Two upright sides, 46 mm apart, form a model helicopter's frame; 2,000 a year, used outdoors. From the mast's axis at floor level (forward, up, in mm), M3 screws hold bearing blocks at (±14, 189) and (±14, 246), spacers at (86, 244) and (-95, 106), panel bars at (124.8, 136.7) and (110.5, 179.4), gyro bars at (-103, 137) and (-79, 137), the boom holder at (-136, 206), (-102, 206), (-56, 208), (-136, 174), (-102, 174) and (-55, 156), a canopy at (100, 205), and a tray at height 71, at -84, -68, -30, 11, 57, 118 and 133. The motor mount, at (43, 157) and (88, 157), must slide 2 to set its mesh and is pushed sideways with 120 N. Servos (case 40 x 20, screws 48 x 10) centre on (79.5, 211), upright, and (-49, 223), lying. A 13 bush sits at (11, 223). Between the sides, a lever's hinge screws, near (43, 224) when it is level, must be reached with a key from each side. The 120 wide gear stack, heights 151.5 to 185, enters from the side.

Nearly everything the plate carries is screwed through it, so a flat sheet with plain holes will do, and one pattern serves both sides. It is laser-cut from 1.5 mm 7075-T6 and anodised black.

The gear sets the largest opening. It is wider than the frame and must pass in from the side, so its window is 129 mm long, with a deeper middle for the stack's hub. The motor mount gets slots with centres 2 mm apart. Each servo window is 41 x 21 mm, half a millimetre clear all round.

The 120 N acts square to the sheet, its weak direction. I estimate 125 MPa, far below the alloy's yield, and 1.4 mm of give, which is to be tested. Large windows with rounded corners lighten the lower half and leave straight ribs between the screws. Holes of 3.2 mm near the windows take cable ties.

CAD program (CadQuery, mm):

```python
"""Side plate, drawn lying flat: x forward and y up from the brief's datum, z through the sheet."""

import math
import cadquery as cq

CLEAR = {2.5: 2.7, 3: 3.2}
PLATE_T = 1.5
PLATE_FOOT, PLATE_TOP, NOSE_X, SLOPE_FOOT, SLOPE_TOP_X = 66, 250, 141, 101, 91
SLOPE = math.degrees(math.atan2(NOSE_X - SLOPE_TOP_X, PLATE_TOP - SLOPE_FOOT))
PANEL = cq.Plane(
    origin=(NOSE_X, 0, SLOPE_FOOT),
    xDir=(SLOPE_TOP_X - NOSE_X, 0, PLATE_TOP - SLOPE_FOOT),
    normal=(PLATE_TOP - SLOPE_FOOT, 0, NOSE_X - SLOPE_TOP_X),
)  # x up the sloping edge, z out of it
PLATE_OUTLINE = [(-91, PLATE_FOOT, 4), (NOSE_X, PLATE_FOOT, 3), (NOSE_X, SLOPE_FOOT), (SLOPE_TOP_X, PLATE_TOP, 3), (-45, PLATE_TOP, 12), (-85, 229, 20),
                 (-138, 213, 6), (-144, 205, 6), (-144, 174, 8), (-132, 165, 8), (-112, 149, 10)]
PLATE_WINDOWS = [
    [(-63, 185, 3), (-63, 163, 3), (-34, 163, 3), (-26, 151, 4), (26, 151, 4), (34, 163, 3), (66, 163, 3), (66, 185, 3)],  # main gear
    [(-66, 126, 8), (-58, 83, 8), (12, 83, 8), (12, 126, 8)], [(39, 126, 8), (39, 83, 8), (114, 83, 8), (105, 126, 8)],  # battery bay
    [(-128, 201, 2), (-128, 180, 2), (-107, 180, 2), (-107, 201, 2)], [(-96, 201, 2), (-96, 180, 2), (-76, 180, 2), (-76, 201, 2)],  # boom holder
    [(-100, 165, 3), (-95, 147, 3), (-72, 147, 3), (-72, 165, 3)]]  # gyro leads
SERVO_WINDOW, SERVO_HOLES = (41, 21), (48, 10)  # standard servo, 40 x 20
SERVO_PLACES = ((79.5, 211), 90), ((-49, 223), 0)  # front and rear: middle, angle
PIN_WINDOW = (43, 224, 22)  # middle, diameter; the key to the lever's hinge screws passes here
PLATE_SLOTS = [((50, 147), 13, 0), ((81, 147), 13, 0), ((111, 162), 20, 90 + SLOPE), ((127, 120), 24, 90 + SLOPE), ((-87, 213), 12, 0)]  # middle, length, angle
TIE_HOLES = [(-53, 145), (-53, 137), (-70, 107), (9, 131), (43, 131), (58, 150), (58, 139), (58, 131), (9, 78), (43, 78), (20, 208), (20, 200), (-86, 222), (79, 180)]
SPACERS, CANOPY_SCREW = [(86, 244), (-95, 106)], (100, 205)
BAR = 8
PANEL_BARS = (39, 84)
GYRO_BARS = (-103, -79)
GYRO_Z = 137
TRAY_SCREW_Z = 71
TRAY_SCREWS, TRAY_CUP_SCREWS = (-30, 57), (11, 133)  # bare heads; heads in cup washers
BLOCK_T, BLOCK_SCREWS, BLOCK_Z = 8, 28, (185, 242)
MOUNT_Z = 151
MOUNT_SCREWS = (-21, 24)
MOUNT_SCREW_Z = 6
STRUT_X = (-68, 118)
MAIN_M = 0.7
MAIN_TEETH = 170
PINION_TEETH = 13
PINION_X = MAIN_M * (MAIN_TEETH + PINION_TEETH) / 2
HOLDER_BOSSES = [(-136, 206), (-102, 206), (-56, 208), (-136, 174), (-102, 174), (-55, 156)]
BRACE_FOOT_X = -84
CROSS_X = 11
CROSS_Z = 223


def outline(points):
    """A polygon; a third number rounds that corner."""
    corners = [p[:2] for p in points]
    sketch = cq.Sketch().polygon(corners + corners[:1])
    for x, y, *radius in points:
        if radius:
            sketch = sketch.reset().vertices(cq.selectors.NearestToPointSelector((x, y, 0))).fillet(radius[0])
    return sketch.reset()


def servo_cutout():
    return (
        cq.Workplane("XY")
        .rect(*SERVO_WINDOW)
        .extrude(PLATE_T)
        .edges("|Z")
        .fillet(1.5)
        .rarray(*SERVO_HOLES, 2, 2)
        .circle(CLEAR[2.5] / 2)
        .extrude(PLATE_T)
    )


def plate_screws():
    """Where screws with cup washers pass through a side plate, as (forward, up)."""
    blocks = [(s * BLOCK_SCREWS / 2, z + BLOCK_T / 2) for z in BLOCK_Z for s in (-1, 1)]
    bars = [PANEL.toWorldCoords((x, 0, -BAR / 2)) for x in PANEL_BARS]
    return blocks + SPACERS + [(p.x, p.z) for p in bars] + [(GYRO_BARS[0], GYRO_Z)]


MOUNT_SLOTS = [(PINION_X + x, MOUNT_Z + MOUNT_SCREW_Z) for x in MOUNT_SCREWS]
TRAY_HOLES = (BRACE_FOOT_X, *STRUT_X, *TRAY_SCREWS, *TRAY_CUP_SCREWS)
BUSH_D = 13

plate = cq.Workplane("XY").placeSketch(outline(PLATE_OUTLINE)).extrude(PLATE_T)
for window in PLATE_WINDOWS:
    plate = plate.cut(cq.Workplane("XY").placeSketch(outline(window)).extrude(PLATE_T))
for (x, y), angle in SERVO_PLACES:
    plate = plate.cut(servo_cutout().rotate((0, 0, 0), (0, 0, 1), angle).translate((x, y, 0)))
for at, length, angle in PLATE_SLOTS:
    plate = plate.pushPoints([at]).slot2D(length, 3, angle).cutBlind(PLATE_T)

result = (
    plate
    # the motor mount slides here to set the mesh
    .pushPoints(MOUNT_SLOTS)
    .slot2D(2 + CLEAR[3], CLEAR[3])
    .cutBlind(PLATE_T)
    .pushPoints([PIN_WINDOW[:2]])
    .circle(PIN_WINDOW[2] / 2)
    .cutBlind(PLATE_T)
    .pushPoints([(CROSS_X, CROSS_Z)])
    .circle(BUSH_D / 2)
    .cutBlind(PLATE_T)
    .pushPoints([*plate_screws(), (GYRO_BARS[1], GYRO_Z), CANOPY_SCREW, *HOLDER_BOSSES, *TIE_HOLES, *[(x, TRAY_SCREW_Z) for x in TRAY_HOLES]])
    .circle(CLEAR[3] / 2)
    .cutBlind(PLATE_T)
)
```
